A cassette handler's aluminium yoke swings home against the end of an aluminium wall, 200,000 times in its life. Design the small landing piece between them, so that it can be renewed.

Measure from the mouth of the wall's hole, on its axis. The hole is reamed to 3 mm, 7 deep and closed at the bottom. The wall's end is 6 wide, with the hole in its middle. The yoke's flat face must come to rest 1.0 in front of the wall; on one side it ends 2 past the hole's axis.

A spring holds the yoke home with 4.2 N m, which is 13 N here, 324 from the hinge. A 75 N hand leaning on the yoke's free side can add 80 N.

It works at 1e-5 mbar and 15 to 60 °C, without grease, and no gas may stay trapped behind it. We build 150 handlers a year, with one in each.

PEEK suits a dry landing in vacuum: it needs no grease, gives off little gas and is softer than the aluminium that strikes it, so the cheap piece wears first. At 150 a year it is turned from rod.

The head is 1 thick, which sets the yoke's rest position. Its 5.5 diameter leaves 0.25 on each side of the 6 mm wall. With the spring and a hand together, 93 N on the 15 mm² or so of face that the vent's slot leaves gives about 6 MPa, which is little for PEEK.

The stem is 3.04 in diameter for the 3 mm hole, so it holds by its own press fit and can be pulled out for renewal. It is 5 long and leaves 2 free at the bottom of the hole. A 1 mm bore through the whole button vents that space, but alone it would do so only while the yoke is swung out: at home the yoke's flat face covers the bore's whole mouth. So a slot 0.5 wide and 0.5 deep is sawn right across the head's face, through the bore. It lets the gas out at the head's rim, whichever way round the button is pressed in. Both ends have a 0.3 chamfer, which starts the stem in its hole.

The part in build123d (millimetres):

```python
"""Home button. In the end of the base's low wall; the yoke's tip rests on it."""

from build123d import *

BUSH_PRESS = 0.04
HOME_BUTTON = ((5.5, 1), (3, 5))
HOME_VENT_D = 1
HOME_SLOT = (0.5, 0.5)  # width, depth; vents the bore while the yoke covers its mouth


def outline(*corners):
    """A closed outline; a third number rounds its corner."""
    points = [c[:2] for c in corners]
    clockwise = sum(a[0] * b[1] - a[1] * b[0] for a, b in zip(points, points[1:] + points[:1])) < 0
    with BuildSketch() as sketch:
        Polygon(*(points[::-1] if clockwise else points), align=None)
        for u, v, radius in (c for c in corners if len(c) == 3):
            fillet(sketch.vertices().sort_by_distance((u, v, 0))[0], radius)
    return sketch.sketch


def stepped(*steps, bore_d=0, lead=0.3):
    """The half section of a turned piece: (diameter, length) from z = 0 up, with a lead-in at both ends."""
    corners, z = [], 0
    for d, length in steps:
        corners += [(d / 2, z), (d / 2, z + length)]
        z += length
    first, last = corners[0][0], corners[-1][0]
    return Plane.XZ * outline((bore_d / 2, 0), (first - lead, 0), (first, lead), *corners[1:-1], (last, z - lead), (last - lead, z), (bore_d / 2, z))


def pressed_button(head, stem, vent=0, slot=None):
    """A landing face that is pressed into a reamed hole, and can be renewed; origin under its head."""
    with BuildPart() as button:
        revolve(Pos(0, 0, -stem[1]) * stepped((stem[0] + BUSH_PRESS, stem[1]), head, bore_d=vent), Axis.Z)
        if slot:
            with Locations((0, 0, head[1])):
                Box(2 * head[0], *slot, align=(Align.CENTER, Align.CENTER, Align.MAX), mode=Mode.SUBTRACT)
    return button.part


result = pressed_button(*HOME_BUTTON, vent=HOME_VENT_D, slot=HOME_SLOT)
```
